The plastic lid of a delivery robot can't carry a touch screen by itself. A frame bonded under it does, and holds the lid on the cabinet.

Datum: the lid's middle, x toward the user. The lid's underside is flat to y = ±268.

- Four posts below, 16 in diameter, at (±120, ±171), with M6 threads. Nothing may stand above the frame's top there.
- Screen foot above: two M6 screws at (153.5, −137) and (153.5, −57), and a cable grommet for a 14 mm hole at (153.5, −25).
- Loudspeaker: sound opening of 26 at (−183, 0), its grille on M4 at y = ±18.5.
- A dish in the lid, 41 in radius, hangs down at (72, −228). A card reader fills x = 190 to 250, y = 60 to 140.
- Someone pushes the screen's top edge, 220 above the lid, with 150 N.
- 300 frames a year.

The push on the screen is a moment of about 33 N m, which has to reach the posts without bending the lid. A flat frame of 6.35 mm 6061 does that, and is thick enough for the M6 threads of the screen's foot. It is laser-cut, countersunk and tapped in a jig.

Two bars, 26 x 530 mm, run along the lid at x = −183 and 153.5 and stiffen its flat. Two cross bars at y = ±171 join them over the posts. Under the screen the bar widens to 60 mm, from the near cross bar to y = 19, because the moment enters there. A smaller pad surrounds the sound opening.

The cross bar's edge at y = −184 passes the dish by 3 mm, and the bar at x = 153.5 passes the card reader by 23 mm.

The post screws are countersunk, so the whole top face stays flat for the adhesive. Their holes weaken the near cross bar where the moment is greatest, so the push has to be tested there.

The part in CadQuery (millimetres):

```python
"""Lid frame. Bonded under the lid's flat. It carries screen and grille, and stands on four posts that are bolted from inside the upper compartments."""

import cadquery as cq

T64 = 6.35
CLEAR = {3: 3.4, 4: 4.5, 6: 6.6, 8: 9}  # clearance holes, ISO 273
GRILLE_AT = (-183, 0)
GRILLE_SCREW_Y = 18.5
SOUND_D = 26
SCREEN_AT = (165, -97)
FOOT_SCREW_X = 153.5
FOOT_PITCH = 80
SCREEN_CABLE = (153.5, 72, 14)
CROSS_Y = 171
LID_BOLT_X = 120
LID_RAIL = (26, 530)
LID_SCREEN_PAD = (60, 190)
LID_GRILLE_PAD = (46, 64)
COUNTERSINK = 13.4
FOOT_HOLES = [(FOOT_SCREW_X, SCREEN_AT[1] + s * FOOT_PITCH / 2) for s in (-1, 1)]
SIDES = (-1, 1)


def grid(dx, dy, at=(0, 0)):
    """The corners of a rectangle; a pitch of 0 gives two points."""
    return sorted({(at[0] + i * dx / 2, at[1] + j * dy / 2) for i in SIDES for j in SIDES})


LID_POSTS = grid(2 * LID_BOLT_X, 2 * CROSS_Y)
LID_SCREW_HOLES = grid(0, 2 * GRILLE_SCREW_Y, GRILLE_AT)
SCREEN_HOLE = (SCREEN_CABLE[0], SCREEN_AT[1] + SCREEN_CABLE[1])

left, right = GRILLE_AT[0], FOOT_SCREW_X
frame = (
    cq.Workplane("XY")
    .pushPoints([(left, 0), (right, 0)])
    .rect(*LID_RAIL)
    .extrude(T64)
    .pushPoints(grid(0, 2 * CROSS_Y, ((left + right) / 2, 0)))
    .rect(right - left, LID_RAIL[0])
    .extrude(T64)
    .pushPoints([(right, -CROSS_Y + LID_SCREEN_PAD[1] / 2)])
    .rect(*LID_SCREEN_PAD)
    .extrude(T64)
    .pushPoints([GRILLE_AT])
    .rect(*LID_GRILLE_PAD)
    .extrude(T64)
    .edges("|Z")
    .fillet(4)
)

result = (
    frame.faces(">Z")
    .workplane(origin=(0, 0, T64))
    .pushPoints(LID_POSTS)
    .cskHole(CLEAR[6], COUNTERSINK, 90)
    .pushPoints(FOOT_HOLES)
    .hole(6)
    .pushPoints(LID_SCREW_HOLES)
    .hole(4)
    .pushPoints([SCREEN_HOLE])
    .hole(SCREEN_CABLE[2])
    .pushPoints([GRILLE_AT])
    .hole(SOUND_D)
)
```
